- Joins a robot shoulder's first drive, which swings the arm, to the second, which spreads it. Their axes cross at right angles in the shoulder's centre, the datum.
- First drive's output: face 66 mm inboard of the centre, Ø40, six M4 on Ø28, 16 mm recess.
- A fixed Ø119 ring holds the first drive, with a Ø70 hole in front of the output. Its outer face lies 61 mm inboard of the centre; screw heads stand 0.2 mm out of it.
- Second drive: case Ø92, mounting face 69 mm behind the centre, six M4 on Ø82, its output pointing forward.
- The next bracket turns on that output, from −10° to 120°. It sweeps up to 51.2 mm inboard of the centre and, but for a Ø40 boss, up to 60 mm behind it.
- Worst moment 48 N m about any of the three axes.
- Mass counts; 8 a year.

Two flat seats at right angles, 48 N m and 1 mm gaps ask for a stiff piece with true faces. I mill it from 6061-T6: a ring for the second drive and an upright with a boss for the first.

The ring fills what the sweep leaves, from 69 to 61 mm behind the centre, so it is 8 mm thick and clears the next bracket by 1 mm. Cap screw heads would stand in that gap; they sink into 4.2 mm counterbores.

The upright's inner face lies 52 mm inboard, 0.8 mm from the sweep, and for that reason its screws are countersunk. The upright's other face, at 60 mm, clears the screw heads of the fixed ring by 0.8 mm. A boss makes up the distance to 66 mm through that ring's hole, with a 15.95 mm pilot for the recess.

The upright is 44 × 8 mm. Bent across its thickness it sees 48,000 / (44 × 8² / 6) = 102 MPa, well under the yield of about 275. A 3 mm fillet eases the inner corner, and a 68 mm bore lightens the ring and lets the boss through.

The part in build123d (millimetres):

```python
"""Root bracket. The origin is the middle of the second drive's mounting face, 69 mm behind the shoulder's centre; +y points inboard, +z forward."""

import math
from functools import cache
from build123d import *

CLEAR = {2: 2.4, 2.5: 2.9, 3: 3.4, 4: 4.5, 5: 5.5}
HEAD_ROOM = {2: 4.4, 3: 6.4, 4: 7.6, 5: 9.4}
JOINT_BOLTS = (82, 6)
JOINT_OUT_BOLTS = (28, 6)
JOINT_OUT_D = 40
PILOT_D, PILOT_H = 15.95, 1.5  # spigots, for the outputs' recess of 16
BRACKET_T, BRACKET_RING_D, BRACKET_BORE, BRACKET_W, BRACKET_FILLET = 8, 94, 68, 44, 3
BRACKET_IN, BRACKET_BOSS = 52, 66  # the upright's inner face and its boss, from the ring's centre
ROOT_BRACKET_H = 69
BRACKET_CBORE, BRACKET_CSK, BRACKET_KNEE, BRACKET_BLEND = 4.2, 9, 44, 11
CUT = Mode.SUBTRACT


def rod(d, a, b, end_d=None):
    """A round bar or cone from point a to point b."""
    a, b = Vector(a), Vector(b)
    plane = Plane(a, z_dir=b - a)
    return Solid.make_cylinder(d / 2, (b - a).length, plane) if end_d is None else Solid.make_cone(d / 2, end_d / 2, (b - a).length, plane)


def spot(axis, level, u, v):
    """The point at that level along an axis; u and v are the two other coordinates in the order x, y, z."""
    return {"X": (level, u, v), "Y": (u, level, v), "Z": (u, v, level)}[axis]


def rods(axis, a, b, d, places=((0, 0),)):
    """Round bars along an axis from level a to level b."""
    return [rod(d, spot(axis, a, *p), spot(axis, b, *p)) for p in places]


def corners(points, r=0):
    """Start, middle, end and radius of each corner of a polygon of (u, v) or (u, v, radius)."""
    out = []
    for before, here, after in zip(points[-1:] + points[:-1], points, points[1:] + points[:1]):
        radius, p = here[2] if len(here) > 2 else r, Vector(here[:2])
        u, v = (Vector(before[:2]) - p).normalized(), (Vector(after[:2]) - p).normalized()
        half = math.radians(u.get_angle(v)) / 2
        leg, middle = radius / math.tan(half), radius / math.sin(half) - radius
        out.append((p + u * leg, p + (u + v).normalized() * middle, p + v * leg, radius) if radius else (p, p, p, 0))
    return out


def outline(axis, level, points, r=0):
    """A closed sketch with rounded corners, square to an axis."""
    bends = [[spot(axis, level, p.X, p.Y) for p in c[:3]] + [c[3]] for c in corners(points, r)]
    edges = []
    for (a, m, b, radius), following in zip(bends, bends[1:] + bends[:1]):
        if radius:
            edges.append(Edge.make_three_point_arc(a, m, b))
        if math.dist(b, following[0]) > 1e-6:
            edges.append(Edge.make_line(b, following[0]))
    return Wire(edges)


def slab(axis, a, b, points, r=0):
    """That sketch, extruded from level a to level b."""
    return Solid.extrude(Face(outline(axis, a, points, r)), Vector(spot(axis, b - a, 0, 0)))


def both(half):
    """An outline from its +x half."""
    return half + [(-p[0], *p[1:]) for p in half[::-1]]


def circle(pattern, start=0, centre=(0, 0)):
    """The places of a bolt circle (diameter, count)."""
    d, count = pattern
    turns = [math.radians(start + 360 * k / count) for k in range(count)]
    return [(centre[0] + d / 2 * math.cos(t), centre[1] + d / 2 * math.sin(t)) for t in turns]


def bracket_outline():
    """The ring and the foot of the upright, anticlockwise: the ring runs from the last point round to the first."""
    half, back = BRACKET_W / 2, BRACKET_IN + BRACKET_T
    lean = math.atan2(BRACKET_KNEE, half) - math.acos(BRACKET_RING_D / 2 / math.hypot(BRACKET_KNEE, half))
    return both([(BRACKET_RING_D / 2 * math.cos(lean), BRACKET_RING_D / 2 * math.sin(lean)), (half, BRACKET_KNEE), (half, back)])


def shoulder_bracket(height, counterbored):
    """An angle: the ring takes one actuator's case, the boss on the upright goes on the output of the one before."""
    half, back = BRACKET_W / 2, BRACKET_IN + BRACKET_T
    with BuildPart() as part:
        with BuildSketch() as ring:
            Circle(BRACKET_RING_D / 2)
            Polygon(*bracket_outline(), align=None)
            fillet([v for v in ring.vertices() if abs(v.Y - BRACKET_KNEE) < 0.01], BRACKET_BLEND)
            Circle(BRACKET_BORE / 2, mode=CUT)
        extrude(amount=BRACKET_T)
        add(slab("Y", BRACKET_IN, back, [(-half, 0), (half, 0), (half, height + half, half), (-half, height + half, half)]))
        fillet([e for e in part.edges().filter_by(Axis.X) if (e.center() - Vector(0, BRACKET_IN, BRACKET_T)).length < 0.01], BRACKET_FILLET)
        add([*rods("Y", back, BRACKET_BOSS, JOINT_OUT_D, [(0, height)]), *rods("Y", BRACKET_BOSS, BRACKET_BOSS + PILOT_H, PILOT_D, [(0, height)])])
        chamfer(part.edges().sort_by(Axis.Y)[-1], 0.3)
        with Locations(Plane.XY.offset(BRACKET_T)), Locations(circle(JOINT_BOLTS, 30)):
            if counterbored:
                CounterBoreHole(CLEAR[4] / 2, HEAD_ROOM[4] / 2, BRACKET_CBORE, BRACKET_T)
            else:
                Hole(CLEAR[4] / 2, BRACKET_T)
        with Locations(Plane.XZ.offset(-BRACKET_IN)), Locations(circle(JOINT_OUT_BOLTS, 0, (0, height))):
            CounterSinkHole(CLEAR[4] / 2, BRACKET_CSK / 2, BRACKET_BOSS - BRACKET_IN, 90)
    return part.part


@cache
def make_root_bracket():
    return shoulder_bracket(ROOT_BRACKET_H, True)


result = make_root_bracket()
```
